In a control cabinet, a steel mounting panel 2.5 mm thick carries the switchgear and has to stand off the back wall, which is 1.5 mm sheet. Four stand-offs do this, on a 530 x 810 mm rectangle where panel and wall have 6.6 mm holes. Nuts and screw ends stick out up to 5 mm behind the panel. The loaded panel weighs about 22 kg and hangs upright. It must come out through the cabinet's door without anyone holding a nut behind the wall. That makes 160 stand-offs a year.

With a thread right through, the stand-off can be screwed to the wall from behind and stay there, and the panel is screwed on from the front. No nut has to be held.

It is a turned S235 ring, 16 mm across and 25 mm long, tapped M6 and zinc-plated. The length comes from the two screws meeting inside: an M6 x 12 through the wall enters 10.5 mm and an M6 x 16 through the panel 13.5 mm, together 24 mm. That also gives the nuts behind the panel 20 mm of air.

Each carries 22 x 9.81 / 4 = 54 N, which at 25 mm is 1.4 N·m. The 16 mm face spreads that over the thin wall. One end has a 0.5 mm chamfer.

The part in CadQuery (millimetres):

```python
"""Panel spacer."""

import cadquery as cq

PANEL_SPACER = (16, 25)

result = (
    cq.Workplane("XY")
    .circle(PANEL_SPACER[0] / 2)
    .extrude(PANEL_SPACER[1])
    .faces(">Z")
    .edges()
    .chamfer(0.5)
    .faces(">Z")
    .workplane(origin=(0, 0, PANEL_SPACER[1]))
    .hole(6)
)
```
